Two work lamps on the nose of a field robot need shading, so that they don't dazzle the operator or light up the rain above them. Branches will brush past.

Datum: the front face of the square steel base plate round each lamp, with the lamp's axis as centre. The lens centre lies 1 mm behind that face, and the lamp's rim is 56 in diameter. The plate is 82 square with a 60 hole; your part is joined to it for good. Its four M4 screws sit on a 68 square, with heads 7.6 across, and a key must reach them afterwards.

Measured from the lens centre, no direct light should leave more than 35° above the axis. Downwards, the beam must be free to 45°. Don't reach further than 75 mm from the plate. We need 300 a year.

The beam must be cut above and free below, so I use a tube with a long top and a short underside. It is 1.5 mm DC01, which welds to the steel plate and takes a knock from a branch. The developed shape is laser-cut, rolled and welded along the underside, so it needs no tool of its own.

The outside diameter is 70 mm. That lands on the plate around its 60 mm hole and leaves about 9 mm to the nearest screw head. Inside, it clears the lamp's rim by 5.5 mm.

The top reaches out 61 mm. From the lens centre, light is cut at atan(33.5 / 62) = 28° above the axis. The underside is 23 mm long, so the beam is free to atan(33.5 / 24) = 54° below it. Between the two, the edge sweeps forward in a smooth curve from 12 mm below the axis to 26 mm above, without a corner to catch twigs.

CAD program (CadQuery, mm):

```python
"""Lamp hood."""

import cadquery as cq

HOOD_D, HOOD_T, HOOD_LONG, HOOD_SHORT = 70, 1.5, 61, 23
VISOR_LOW, VISOR_HIGH = -12, 26  # the hood sweeps out to its peak between these heights

r, third = HOOD_D / 2 + 1, (VISOR_HIGH - VISOR_LOW) / 3

visor = (
    cq.Workplane("YZ")
    .moveTo(VISOR_LOW, HOOD_SHORT)
    .bezier(
        [(VISOR_LOW + third, HOOD_SHORT), (VISOR_HIGH - third, HOOD_LONG), (VISOR_HIGH, HOOD_LONG)],
        includeCurrent=True,
    )
    .lineTo(VISOR_HIGH, HOOD_LONG + 1)
    .lineTo(-r, HOOD_LONG + 1)
    .lineTo(-r, HOOD_SHORT)
    .close()
    .extrude(r, both=True)
)

hood = (
    cq.Workplane("XY")
    .circle(HOOD_D / 2)
    .circle(HOOD_D / 2 - HOOD_T)
    .extrude(HOOD_LONG)
    .cut(visor)
)

result = hood
```
